Inside the moving table of a slide, a stainless dust band, 23 mm wide and 0.1 mm thick, has to pass over a metal bridge. We need the piece that carries the band across. Take the middle of the bridge's top as the datum. The bridge is 44 mm long in the direction of travel and lies in a channel 27.4 mm wide; beyond its ends the floor drops 4.5 mm into bays 28.8 mm wide, whose corners at the bridge have a 3.5 mm radius, so that 21.8 mm of each bridge end is flat. A cover plate lies 4.1 mm above it.

The band comes up at each end from 3.5 mm below the bridge's top, at about 13°. It slides over the piece at up to 1,000 mm/s, dry and with some dust, and must not wander against the channel's walls. The piece must stay in place as the table reverses. Yearly need: 3,000.

A thin steel band rubbing at 1 m/s wants a slippery surface and no sharp edge. Acetal gives the first, and moulding gives the curves, rails and lugs in one piece.

The saddle is 1.5 mm thick and 57 mm long, so it overhangs the bridge by 6.5 mm at each end. Its ends curve down at a 25 mm radius. Bent to that radius, the band sees E·t/2R = 193,000 x 0.1 / 50 = 390 MPa, which hard spring strip stands.

The band's slope sets the length. The curve begins 22.5 mm from the middle and reaches 13° at 28.1 mm. A 52 mm saddle would end at only 8°, and the band would rub on its square end edge. At 57 mm the curve runs on to 14°, so the band meets the curve and not the edge.

Two rails guide the band's edges. They are 24.4 mm apart at the foot, which leaves 0.7 mm each side. They rise to 0.25 mm below the cover plate, so the plate keeps the saddle down without squeezing it.

Lugs 2 mm deep hang over the bridge's two ends with 0.25 mm of play and take the push as the table reverses. No screws are needed. Rails and lugs taper by 1° for the mould.

CAD program (build123d, mm):

```python
"""Band saddle. It lies astride the table's bridge, shut in by the cover plate."""

from build123d import *

DRAFT = 1
PLATE_Z = 37.6
BRIDGE_X = 22
BRIDGE_Z = 33.5
BAY_Y = 14.4
MILL_R = 3.5
SADDLE_L, SADDLE_W, SADDLE_T, SADDLE_RAIL, SADDLE_LUG, SADDLE_PLAY = 57, 26.8, 1.5, 1.2, 2, 0.25
BAND_FLAT = 45
BAND_R = 25

with BuildPart() as saddle:
    with BuildSketch(Plane.XZ):
        with Locations((0, SADDLE_T - BAND_R)):
            SlotCenterToCenter(BAND_FLAT, 2 * BAND_R)
        Rectangle(SADDLE_L, 2 * SADDLE_T, align=(Align.CENTER, Align.MIN), mode=Mode.INTERSECT)
    extrude(amount=SADDLE_W / 2, both=True)
    with BuildSketch():  # rails beside the band
        with GridLocations(0, SADDLE_W - SADDLE_RAIL, 1, 2):
            Rectangle(2 * BRIDGE_X, SADDLE_RAIL)
    extrude(amount=PLATE_Z - BRIDGE_Z - SADDLE_PLAY, taper=DRAFT)
    with BuildSketch():  # lugs over the bridge's ends
        with GridLocations(2 * (BRIDGE_X + SADDLE_PLAY) + SADDLE_RAIL, 0, 2, 1):
            Rectangle(SADDLE_RAIL, 2 * (BAY_Y - MILL_R) - 2)
    extrude(amount=-SADDLE_LUG, taper=DRAFT)

result = saddle.part
```
